Forty of these a year join a swinging arm to the clamps on its shaft, two to each crystal furnace. The clamp offers a flat face 110 wide and 75 high, with M10 threads 43 mm either side of the centreline, at 18 and 57 mm above its lower edge. On the other side stands the arm's steel upright, 60 mm wide and centred, whose face is 12 mm from the clamp's. The arm carries 230 kg, 542 mm beyond the clamp face; with the clamps 368 mm apart, the upper joint is pulled with 3.3 kN. The screws must be reachable beside the upright.

The upright covers the middle 60 mm, so the joint has to spread sideways to reach the screws. A flat plate does that: S235, 110 x 75 x 12 mm, the full size of the clamp's face, welded to the upright.

Its four 11 mm holes match the clamp's threads. A 16 mm screw head at 43 mm from the centre leaves 5 mm beside the upright.

The pull of 3.3 kN bends the plate between weld and screws. Each side takes 1.65 kN on a 13 mm lever, or 21 N·m. Across 75 x 12 mm that is 12 MPa.

The outline is laser cut with 3 mm corners, and the holes are drilled. The holes lie 18 mm from either edge, so the plate is the same both ways up and cannot be fitted wrongly.

The part in CadQuery (millimetres):

```python
"""Arm plate."""

import cadquery as cq

CLAMP_H = 75
CLAMP_BOLTS = [(y, z) for y in (-43, 43) for z in (18, 57)]
CLEAR = {3: 3.4, 4: 4.5, 5: 5.5, 6: 6.6, 8: 9, 10: 11, 12: 13.5, 16: 17.5}

result = (
    cq.Workplane("YZ")
    .center(0, CLAMP_H / 2)
    .rect(110, CLAMP_H)
    .extrude(12)
    .edges("|X")
    .fillet(3)
    .cut(cq.Workplane("YZ").pushPoints(CLAMP_BOLTS).circle(CLEAR[10] / 2).extrude(12))
)
```
